A shipping box for 300 mm wafers stands on three pins of a load port. A cup under its floor sits on each pin; one design serves all three places.
- Pins are 12 mm thick. SEMI E57 asks for a 90° groove aimed at the wafers' axis, its apex 14.5 mm above the pins' plane.
- The front pins stand 14 mm outward of the cup's middle, the rear pin 12 mm.
- A box set down 8 mm off must slide home.
- The floor is moulded polycarbonate, 3.5 mm thick, its underside 21 to 23 mm above the plane. It may thicken outward only.
- Nothing reaches below the pins' plane. A hold-down block begins 53 mm inward of the rear cup's middle.
- The rear cup carries most: 32 N of weight and 56 N of clamp force.
- -40 to 60 °C, washed. No metal, glue or water traps.
- 300,000 a year.

The cup has to hold a precise groove under a thin floor. I mould it in unfilled PC and have the shell moulded round it: the same resin can fuse to it, and there is no glass to shed on the pins.

A solid body 20.9 mm high would sink in as it cools. Eleven slots, at 6 mm pitch and open at the foot, core it out and leave about 2.5 mm of wall behind the groove's flanks. The shell's resin fills them, which keys the cup and leaves no water trap. A foot 1.8 mm thick stands out about 6 mm all round for the floor to close over.

The groove runs straight for 16 mm either side of the middle, so a pin 14 mm out still bears on both flanks. A shallow lead-in widens its mouth from 27 to 31 mm. A pin 8 mm off reaches 14 mm from the centre line and still enters.

The model, in CadQuery:

```python
"""Groove cup, the way up that it stands on its pin.

Origin in the middle of the foot's top face, 21.9 over the pins' plane; x runs along the groove, z up.
The levels named _Y are the box's own and count downward.
"""

import math
import cadquery as cq

DRAFT = 0.6
SLOPE = math.tan(math.radians(DRAFT))
DATUM_Y = 166.5  # plane of the feet of the load port's pins
SKIRT_Y = DATUM_Y - 1  # the cup's lower end, level with the box's skirt
FOOT_Y = 144.6
FOOT_T = 1.8
CUP_H, APEX = SKIRT_Y - FOOT_Y, DATUM_Y - 14.5 - FOOT_Y  # SEMI E57: the groove's apex is 14.5 over the datum
CUP_L, CUP_W, CUP_FOOT, GROOVE_L, CUP_SLOTS, CUP_RIB_PITCH = 70, 38, (82, 52), 32, 11, 6


def v_groove(rise=0):
    """The 90 degree groove for a pin of 12 (SEMI E57), or the face that lies so much over it."""
    depth = CUP_H - APEX + rise
    return (
        cq.Workplane("XY", origin=(0, 0, -CUP_H))
        .slot2D(GROOVE_L + 2 * depth, 2 * depth)
        .extrude(depth - 0.4, taper=45)
    )


def cup_room(wall):
    return (
        cq.Workplane("XY")
        .slot2D(CUP_L + 0.6 - 2 * wall, CUP_W + 0.6 - 2 * wall)
        .extrude(2 * wall - CUP_H, taper=1)
        .cut(v_groove(1.4 * wall))
    )


def make_cup():
    # the shell's resin fills these and keys the cup
    lean = CUP_H * SLOPE
    slots = cq.Workplane("XZ")
    for i in range(CUP_SLOTS):
        x = (i - (CUP_SLOTS - 1) / 2) * CUP_RIB_PITCH
        slots = slots.polyline([
            (x - 1.3 - lean, 0),
            (x + 1.3 + lean, 0),
            (x + 1.3, -CUP_H),
            (x - 1.3, -CUP_H),
        ]).close()
    slots = cup_room(2.5).intersect(slots.extrude(CUP_W / 2, both=True))

    cup = (
        cq.Workplane("XY")
        .slot2D(CUP_L + 0.6, CUP_W + 0.6)
        .extrude(-CUP_H, taper=1)
        .faces("<Z").edges().fillet(1.5)
    )
    foot = cq.Workplane("XY").slot2D(*CUP_FOOT).extrude(-FOOT_T)
    lead_in = (
        cq.Workplane("XY", origin=(0, 0, -CUP_H))
        .slot2D(GROOVE_L + CUP_W - 7, CUP_W - 7)
        .extrude(3, taper=68)
    )
    return cup.union(foot).cut(lead_in).cut(v_groove()).cut(slots)


result = make_cup()
```
